This part lets a toilet frame be set to two widths on each side. It projects level from a vertical 25 mm tube and is joined to it permanently. All distances are from that tube's axis.

A crossbar, 22.1 mm over its coating, slides in the part and is locked by a vertical 6 mm pin at either of two places 25 mm apart. The bar runs 27.5 mm past its pin and must not touch the upright. A clip 15 mm wide, made to snap round 25 mm tube, sits centred on the pin. A plastic guide ring covers the last 15 mm at the mouth; it has two opposed pips, 3 mm across, 9 mm from the mouth.

A sideways push on the frame brings either 1,610 N along the bar, through the pin, or 81 Nm of bending. The frame lives in a damp bathroom. Make 160,000 a year.

Welded 25 × 1.2 mm tube in S235 fits the clip outside, and its 22.6 mm bore suits the coated bar, but not straight from stock: the seam bead inside could take up the 0.5 mm of play. The tube is therefore ordered by its bore, 22.6 ± 0.15 mm with the bead removed, which leaves a 22.1 mm bar at least 0.35 mm. It is MIG welded to the upright and coated afterwards.

The upright's face is at 12.5 mm and the bar's tail needs 27.5 mm, so the first pin hole stands at 41 mm with 1 mm to spare. The second is at 66 mm. Half a clip and the guide ring's skirt then need 66 + 7.5 + 15 = 88.5 mm, so the tube ends at 90 mm.

The 6.5 mm pin holes pass through both walls, which halves the bearing: 1,610 / (2 × 6 × 1.2) = 112 MPa. In bending, 81 Nm on 347 mm³ at the inner hole gives 233 MPa, just under the 235 MPa yield. A 3.5 mm cross hole takes the ring's pips.

The inner end is notched to fit the upright. Its ears are cut off 5 mm from the upright's axis, to avoid feather edges.

The model, in CadQuery:

```python
"""Socket."""

import cadquery as cq

HOOP_D = 25
WALL = 1.2  # of all tubes
PITCH = 25  # one step of width
SOCKET_EAR = 5
SOCKET_L, PIN_INSET = 90, 41
PIN_HOLE_D = 6.5
PIP_AT = 9
PIP_D = 3.5


def straight_tube(plane, diameter, length):
    return (
        cq.Workplane(plane)
        .circle(diameter / 2)
        .circle(diameter / 2 - WALL)
        .extrude(length)
    )


def cross_holes(points, diameter):
    return (
        cq.Workplane("XY")
        .pushPoints(points)
        .circle(diameter / 2)
        .extrude(HOOP_D, both=True)
    )


socket = (
    straight_tube(
        cq.Plane.named("YZ", origin=(SOCKET_EAR, 0, 0)), HOOP_D, SOCKET_L - SOCKET_EAR
    )
    .cut(cross_holes([(0, 0)], HOOP_D))
    .cut(cross_holes([(PIN_INSET, 0), (PIN_INSET + PITCH, 0)], PIN_HOLE_D))
    .cut(cross_holes([(SOCKET_L - PIP_AT, 0)], PIP_D))
)

result = socket
```
